- Joins the far coarse-focus knob of a microscope to the pinion shaft, and carries the pin that ends the stroke.
- Datum: end face of the fixed sleeve round the shaft (18 mm outside), z outward, angles from the shaft's flat.
- Pinion shaft: 12.96 mm diameter, ends at z 9.3, with a flat 5.7 mm from the axis from z 3.3 to its end.
- A 3 mm fine-focus shaft runs on through the middle and turns separately.
- Knob: 56 mm outside, 51.8 mm inside, rim at z 4.8. Its three M3 screw bosses rest at z 11.8 on a 16 mm radius, at 60°, 180° and 300°.
- Stand wall: up to z -0.3 within the knob's outline. A curved slot in it, 4 mm wide at 16 mm radius, takes a 3 x 12 mm pin standing 4 mm out, at 120°.
- Worst load: 500 N mm against the end of the slot.
- 3,000 a year.

At the end stop, 500 N mm on a 16 mm radius puts 31 N on the pin. That is light work, so 6061 aluminium will do, turned and anodised.

The pin sits in a reamed hole of 2.98 mm and is gripped over 8 mm, twice what stands out. The hole goes right through.

The hub is a 40 mm boss on a 56 mm flange. The boss fits inside the knob and ends at z 11.8, where the three screws pull the knob down. The flange matches the knob's outside and closes its open mouth, leaving 0.7 mm to the rim. Its inner face is at z 0.1, just clear of sleeve and wall.

The 13 mm bore stops 0.5 mm past the end of the shaft. The 2 mm wall beyond it has a 3.05 mm hole, which steadies the fine shaft. An M4 set screw comes in from the side at z 6.7 and bears on the flat, so torque doesn't rest on friction alone.

CAD program (OpenSCAD, mm):

```openscad
// Plain hub. z runs outward from the microscope's middle; the brief's z 0, the sleeve's end face, is at 47.4 here.

$fn = 96;

COARSE = [[2, 0.4], [3, 0.5], [4, 0.7], [5, 0.8], [6, 1]];  // ISO pitches
TIGHT = 0.02;  // holes for dowel pins are reamed so much under size

END_PIN = 120;
PINION_D = 13;
FINE_D = 3;
RING_AT = 47.5;
TENSION_T = 4;
TAB_T = 1;
HUB_T = 6;
HUB_BOLTS = 16;
KNOB_D = 56;
KNOB_SCREWS = [60, 180, 300];
TENSION_SPRING_H = 0.9;  // free height of the spring behind the near knob, whose spacing this side repeats
SQUEEZE = 0.2;  // the spring sits so much under it
HUB_AT = RING_AT + TENSION_T + TAB_T + TENSION_SPRING_H - SQUEEZE;
HUB_FACE = HUB_AT + HUB_T;
HUB_R = 20;

PINION_END = -HUB_FACE + 2.5;
HUB_SCREW_Z = HUB_AT + 0.9;
PLAIN_HUB = [
    [PINION_D / 2, RING_AT],
    [KNOB_D / 2 - 0.4, RING_AT],
    [KNOB_D / 2, RING_AT + 0.4],
    [KNOB_D / 2, RING_AT + TENSION_T],
    [HUB_R, RING_AT + TENSION_T],
    [HUB_R, HUB_FACE],
    [FINE_D / 2 + 0.025, HUB_FACE],
    [FINE_D / 2 + 0.025, 0.5 - PINION_END],
    [PINION_D / 2, 0.5 - PINION_END]
];

// A drilled hole along +z: depth at full size, the length that is tapped.
module hole(d, depth, tap = 0) {
    r = d / 2;
    core = tap > 0 ? r - lookup(d, COARSE) / 2 : r;
    threaded = tap > 0 ? [[r, tap], [core, tap]] : [];
    rotate_extrude()
        polygon(concat(
            [[0, -1], [r, -1]],
            threaded,
            [[core, depth], [0, depth + 0.6 * core]]
        ));
}

// A hole down from the hub's face, on the bolt circle.
module face_hole(angle, d, depth, tap = 0) {
    rotate([0, 0, angle])
        translate([HUB_BOLTS, 0, HUB_FACE])
            rotate([180, 0, 0])
                hole(d, depth, tap);
}

// A hole from that radius toward the axis.
module radial(radius, angle, z, d, depth, tap = 0) {
    rotate([0, 0, angle])
        translate([radius, 0, z])
            rotate([0, -90, 0])
                hole(d, depth, tap);
}

difference() {
    rotate_extrude($fn = 192)
        polygon(PLAIN_HUB);

    for (a = KNOB_SCREWS)
        face_hole(a, 3, 9, tap = 7.5);
    face_hole(END_PIN, 3 - TIGHT, 14);
    radial(HUB_R, 0, HUB_SCREW_Z, 4, 17, tap = 15.5);
}
```
